A thin suction tube slides up and down in a lid, pushed down by a coil spring. Something on the tube must take the spring's force and limit the travel both ways.

- Tube: stainless, 3.2 mm outside, 0.8 mm wall. Its bore must stay open and its surface straight.
- Spring above: 4.6 mm outside, 0.5 mm wire, up to 6.5 N.
- Lower stop: a flat floor with a 3.3 mm hole for the tube. A second 3.3 mm hole, 19 mm above the floor, guides the tube's upper end.
- Upper stop: 9 mm above that floor, where a 5.6 mm bore, which begins 3 mm above the floor, narrows to 4.9 mm.
- Travel between the stops: 6 mm.
- Fuel oil, xylene and heptane, warm.
- It must never come loose, as the spring would then no longer press the tube onto the sample cup's floor, nor hold the cup down while the lid rises off it. 50 a year.

A ring fixed to the tube does all three jobs. Nine millimetres between the stops less 6 mm of travel makes it 3 mm high.

Its outside is 5.4 mm. That leaves 0.1 mm all round in the 5.6 mm bore, where it runs clear, as the tube's two holes guide it with 0.05 mm all round. It overlaps the 4.9 mm step by 0.25 mm a side. The whole of the spring's end rests on it, and it rests in turn on the floor round the tube's hole.

I turn, ream and part it from 6 mm 316 bar, the grade that suits oil and solvents. Ground bar would save turning the outside, but 5.4 mm is not a stock size, and 50 collars take only a short length. The edges are broken by only 0.1 mm, which leaves 0.15 mm of the narrow overlap at the top.

The bore is 3.2 mm, to fit the tube closely for a laser weld. A set screw would dent the thin tube, and adhesive might soften in xylene.

CAD program (build123d, mm):

```python
"""Suction collar. Laser-welded on the suction tube: the seat of its spring, and its stop both ways."""

from build123d import *

TUBE_D = 3.2
SUCTION_COLLAR = (5.4, 3)


def revolved(profile, mode=Mode.ADD):
    """Turns an outline of (radius, z) about the z axis."""
    with BuildSketch(Plane.XZ) as section:
        Polygon(*profile, align=None)
    revolve(section.sketch, Axis.Z, mode=mode)


def bush(outside, bore, length, edge=0.3):
    """The outline of a plain ring with broken outer edges."""
    return [(bore / 2, 0), (outside / 2 - edge, 0), (outside / 2, edge), (outside / 2, length - edge), (outside / 2 - edge, length), (bore / 2, length)]


def turned(profile):
    with BuildPart() as part:
        revolved(profile)
    return part.part


across, high = SUCTION_COLLAR

result = turned(bush(across, TUBE_D, high, 0.1))
```
